A drone's motor mount is a half-saddle under the end of a 30 mm carbon arm tube, and this is the upper half that closes it. The saddle is 43 mm wide, its top face lies 0.3 mm below the tube's axis, and it ends 102.5 mm from the motor's axis; the motor's housing starts at 41 mm. The saddle has M3 threads 67 and 88 mm from the motor's axis, 18.5 mm to either side of the tube, for 12 mm socket screws. Two 4 mm pins, at 70 and 85 mm, run upright through cap, tube and saddle. In a hard landing the leg below twists the tube with 63 N m, which loads each pin with 1.1 kN at the tube's wall. 240 a year.

The cap must grip the tube and also hold the upper ends of the pins. It is 44.5 mm long, from the saddle's end to 58 mm from the motor, which covers all screws and pins. Its underside stays 0.3 mm above the tube's axis, so 0.6 mm of gap remains and the screws squeeze the tube, not the two halves.

The back is an arc, 17 mm above the axis in the middle. That leaves 2 mm over the tube. The pins end flush with the back and their chamfers take up to 0.6 mm of it, so a pin's 1.1 kN bears on 1.4 mm and gives 1,100 / (4 x 1.4) = 196 MPa, about 70% of what 6061-T6 yields at. The pin holes are 4.02 mm, a close sliding fit.

The screw heads sit in scallops open to the side, on seats 4 mm above the axis. The wall to the tube there is only 0.9 mm, the price of keeping the cap no wider than the saddle.

One constant section suits milling: profile first, then length, scallops and holes. It is anodised.

The part in build123d (millimetres):

```python
"""Clamp cap. Origin on the tube's axis, under the motor's."""

from build123d import *

CLEAR = {2.5: 2.9, 3: 3.4, 4: 4.5}
TUBE_D = 30
SADDLE_W = 43
CLAMP_GAP = 0.6
CLAMP_X, CLAMP_SCREW_X, CLAMP_SCREW_Y = (-102.5, -58), (-88, -67), 18.5
CAP_H, CAP_SIDE, CAP_SEAT, SCALLOP_R = 17, 6, 4, 3.1
CLAMP_PIN_D = 4
CLAMP_PIN_PLAY = 0.02
CLAMP_PIN_X = (-85, -70)
ADD = Mode.ADD
CUT = Mode.SUBTRACT


def rods(d, places, start, end, mode=ADD, axis="Z"):
    """Cylinders along an axis; places are on the other two axes, in the order x, y, z."""
    middle, k = (start + end) / 2, "XYZ".index(axis)
    with Locations(*[(*p[:k], middle, *p[k:]) for p in places]):
        Cylinder(d / 2, abs(end - start), rotation=((0, 90, 0), (90, 0, 0), (0, 0, 0))[k], mode=mode)


def bores(d, places, start, end, axis="Z"):
    rods(d, places, start, end, CUT, axis)


def rounded(size, corner, plane=Plane.XY, at=((0, 0),)):
    with BuildSketch(plane) as sketch:
        with Locations(*at):
            SlotOverall(*size) if 2 * corner >= size[1] else RectangleRounded(*size, corner)
    return sketch.sketch


CLAMP_SCREWS = [(x, side * CLAMP_SCREW_Y) for x in CLAMP_SCREW_X for side in (-1, 1)]
CLAMP_PINS = [(x, 0) for x in CLAMP_PIN_X]

half, low = SADDLE_W / 2, CLAMP_GAP / 2
with BuildPart() as cap:
    with BuildSketch(Plane.YZ.offset(CLAMP_X[0])):
        with BuildLine():
            Polyline((-half, CAP_SIDE), (-half, low), (half, low), (half, CAP_SIDE))
            ThreePointArc((half, CAP_SIDE), (0, CAP_H), (-half, CAP_SIDE))
        make_face()
        Circle(TUBE_D / 2, mode=CUT)
    extrude(amount=CLAMP_X[1] - CLAMP_X[0])
    for x, y in CLAMP_SCREWS:
        extrude(rounded((4 * SCALLOP_R + 4, 2 * SCALLOP_R), SCALLOP_R, Plane((x, y, CAP_SEAT), (0, y, 0), (0, 0, 1)), [(SCALLOP_R + 2, 0)]), CAP_H, mode=CUT)
    bores(CLEAR[3], CLAMP_SCREWS, 0, CAP_H)
    bores(CLAMP_PIN_D + CLAMP_PIN_PLAY, CLAMP_PINS, 0, CAP_H)

result = cap.part
```
